A drone's arms plug into stubs on its body. This is the body's half of the joint, for places where the rotor turns clockwise. Depths count inward from the joint face.

- Stub: 44.5 mm bore, ending at depth 17, with four 2.5 mm rivet holes at depth 34: above, below and on each side.
- Arm: spigot of 35.85 mm, 26 mm long, with an O-ring. A loose collar, M45 x 2 inside, pulls it home over the last 8.5 mm; its smooth mouth, 45.2 mm across, then reaches depth 12.5.
- Contacts: a floating connector, 22 x 8 mm, upright on the axis, square at its lower end and round above. It engages over the last 6.8 mm.
- A 4 x 20 mm pin enters the arm's slot, 12.5 mm from the axis, 55 degrees right of upright seen from outside.
- Arms for anticlockwise rotors have that slot on the left. They must stop before contacts or thread engage.
- Load: 73 N upward, 462 mm out from the joint face.
- Rain; the fit must not tighten.
- 900 a year.

Bore, thread, connector seat and pin seat belong in one piece, and 900 a year justify a mould. PBT-GF30 hardly swells when wet, so the spigot's 0.15 mm of play remains. Thread and bore are turned after moulding, for accuracy.

The shank is 43.9 mm across and goes 27 mm into the stub, where it is bonded and held by four rivets. The 36 mm bore takes the arm's bending. Lead-ins of 1.2 and 0.6 mm leave 24.2 mm of the spigot to bear, less the 2 mm O-ring groove. Taken as one length of 22.2 mm, which errs on the safe side, that gives 6 x 34,700 / (36 x 22.2²) = 11.7 MPa at its edges, even without the collar's help.

A 2.5 mm bulkhead at depth 28.2 carries the connector, with 0.4 mm of float round it, and a boss for the pin. The pin sits 8 mm deep and its tip stands at depth 16.2. A wrong arm, held upright, meets it 9.8 mm short of home, before the thread at 8.5 and the contacts at 6.8. Turned 110 degrees, it misses the need: its slot takes the pin, and the thread catches 1.7 mm before the arm's contact pins strike the connector's face. The first 2.5 mm of the thread must be turned down to 42 mm; the collar then catches only over the last 6 mm, which a wrong arm never reaches.

A 2.5 mm hole bleeds trapped air into the body. A groove behind the thread holds a rubber ring that drags on the collar.

CAD program (CadQuery, mm):

```python
"""CW socket. Its key pin stands right of the connector, seen from outside, and stops a CCW arm that is held upright before contacts or collar engage.

The joint face is z = 0, depth runs along -z, and x points up. STUB_END, STUB_RIVET_X and JOINT_X count outward from the drone's centre."""

import math
import cadquery as cq

CCW, CW = 1, -1  # a rotor's hand, seen from above; the arm's speed controller and propeller are set to it
FILL = 0.3  # filled epoxy in a round seat of a pressed or blown skin, which strays by as much
WALL = 0.76
STUB_TIP_R = 23
STUB_END = 321
STUB_RIVET_X = 304
JOINT_X = 338
THREAD_D, THREAD_PITCH, THREAD_L = 45, 2, 8.5  # M45 x 2
RELIEF_D = 42
RELIEF_W = 3
LAND_D = 44.6
SOCKET_FLANGE_D, SOCKET_FLANGE_T = 49, 4
SOCKET_L, SOCKET_BACK_D = 44, 39.5
SPIGOT_D = 36
SPIGOT_L = 26
BULKHEAD_T, BULKHEAD_GAP = 2.5, 2.2
BLEED_D, BLEED_R, BLEED_AZ = 2.5, 13, 135  # lets the air behind the seal into the body
KEY_R = 12.5
KEY_AZ = 55
KEY_HOLE, KEY_BOSS_D, KEY_BOSS_L = 4.03, 8, 5.5
CONTACT_W = 22
CONTACT_T = 8
CONTACT_CORNER = 0.5
CONTACT_FLOAT = 0.4
SKIN_RIVETS = 4
SKIN_HOLE_D = 2.5
SKIN_GRIP = 3.5
DRAFT = 0.6
ROOT_R = 1  # where a bulkhead meets its wall


def polar(r, degrees):
    return r * math.cos(math.radians(degrees)), r * math.sin(math.radians(degrees))


def drafted(length, degrees=DRAFT):
    return length * math.tan(math.radians(degrees))


def round_arm(x, r):
    """The four skin rivets at x along an arm: above, below and on each side."""
    return [
        cq.Location((x, 0, 0)) * cq.Location((0, 0, 0), (1, 0, 0), k * 360 / SKIN_RIVETS) * cq.Location((0, 0, r))
        for k in range(SKIN_RIVETS)
    ]


JOINT = cq.Location(cq.Plane(origin=(JOINT_X, 0, 0), xDir=(0, 0, 1), normal=(1, 0, 0)))
KEYS = {hand: polar(KEY_R, hand * KEY_AZ) for hand in (CCW, CW)}
SOCKET_SHOULDER = STUB_END - JOINT_X
SOCKET_FLOOR = -SPIGOT_L - BULKHEAD_GAP
SOCKET_SHANK_R = STUB_TIP_R - WALL - FILL
LEAD_IN = 0.6


def skin_holes(x, r):
    """Places of the rivet holes in a socket or plug."""
    return [JOINT.inverse * at for at in round_arm(x, r)]


def contact_outline(plane, margin):
    """The connector's body, margin larger all round: square at the plus pole and round at the minus pole, so that each half goes in one way round only."""
    x, y, r = CONTACT_W / 2 + margin, CONTACT_T / 2 + margin, CONTACT_CORNER + margin
    return (
        plane.moveTo(r - x, -y)
        .lineTo(x - y, -y)
        .threePointArc((x, 0), (x - y, y))
        .lineTo(r - x, y)
        .tangentArcPoint((-r, -r))
        .lineTo(-x, r - y)
        .tangentArcPoint((r, -r))
        .close()
    )


def socket_moulding(hand):
    """The socket without its drilled holes."""
    back = SOCKET_FLOOR - BULKHEAD_T
    section = [
        (0, back),
        (SOCKET_BACK_D / 2 - drafted(SOCKET_L + back), back),
        (SOCKET_BACK_D / 2, -SOCKET_L),
        (SOCKET_SHANK_R - drafted(SOCKET_L + SOCKET_SHOULDER) - LEAD_IN, -SOCKET_L),
        (SOCKET_SHANK_R - drafted(SOCKET_L + SOCKET_SHOULDER), LEAD_IN - SOCKET_L),
        (SOCKET_SHANK_R, SOCKET_SHOULDER),
        (SOCKET_FLANGE_D / 2, SOCKET_SHOULDER),
        (SOCKET_FLANGE_D / 2 - drafted(SOCKET_FLANGE_T), SOCKET_SHOULDER + SOCKET_FLANGE_T),
        (LAND_D / 2, SOCKET_SHOULDER + SOCKET_FLANGE_T),
        (LAND_D / 2, -THREAD_L - RELIEF_W),
        (RELIEF_D / 2, -THREAD_L - RELIEF_W),
        (RELIEF_D / 2, -THREAD_L),
        (THREAD_D / 2, -THREAD_L),
        (THREAD_D / 2, -THREAD_PITCH * 0.7),
        (THREAD_D / 2 - THREAD_PITCH * 0.7, 0),
        (SPIGOT_D / 2 + LEAD_IN, 0),
        (SPIGOT_D / 2, -2 * LEAD_IN),
        (SPIGOT_D / 2, SOCKET_FLOOR),
        (0, SOCKET_FLOOR),
    ]
    boss = cq.Solid.makeCone(
        KEY_BOSS_D / 2,
        KEY_BOSS_D / 2 - 2 * drafted(KEY_BOSS_L),
        KEY_BOSS_L,
        pnt=cq.Vector(*KEYS[hand], back),
        dir=cq.Vector(0, 0, -1),
    )
    bulkhead = cq.Workplane("XY", origin=(0, 0, back))
    return (
        cq.Workplane("XZ")
        .polyline(section)
        .close()
        .revolve(360, (0, 0, 0), (0, 1, 0))
        .edges(cq.selectors.NearestToPointSelector((0, 0, back)))
        .fillet(ROOT_R)
        .union(cq.Workplane(obj=boss))
        .cut(contact_outline(bulkhead, CONTACT_FLOAT).extrude(BULKHEAD_T))
        .cut(bulkhead.pushPoints([polar(BLEED_R, BLEED_AZ)]).circle(BLEED_D / 2).extrude(BULKHEAD_T))
    )


hand = CW

socket = socket_moulding(hand).cut(
    cq.Workplane("XY", origin=(0, 0, SOCKET_FLOOR))
    .pushPoints([KEYS[hand]])
    .circle(KEY_HOLE / 2)
    .extrude(-(BULKHEAD_T + KEY_BOSS_L))
)
for at in skin_holes(STUB_RIVET_X, STUB_TIP_R):
    socket = socket.cut(cq.Workplane(cq.Plane(at)).circle(SKIN_HOLE_D / 2).extrude(-(SKIN_GRIP + 1)))

result = socket
```
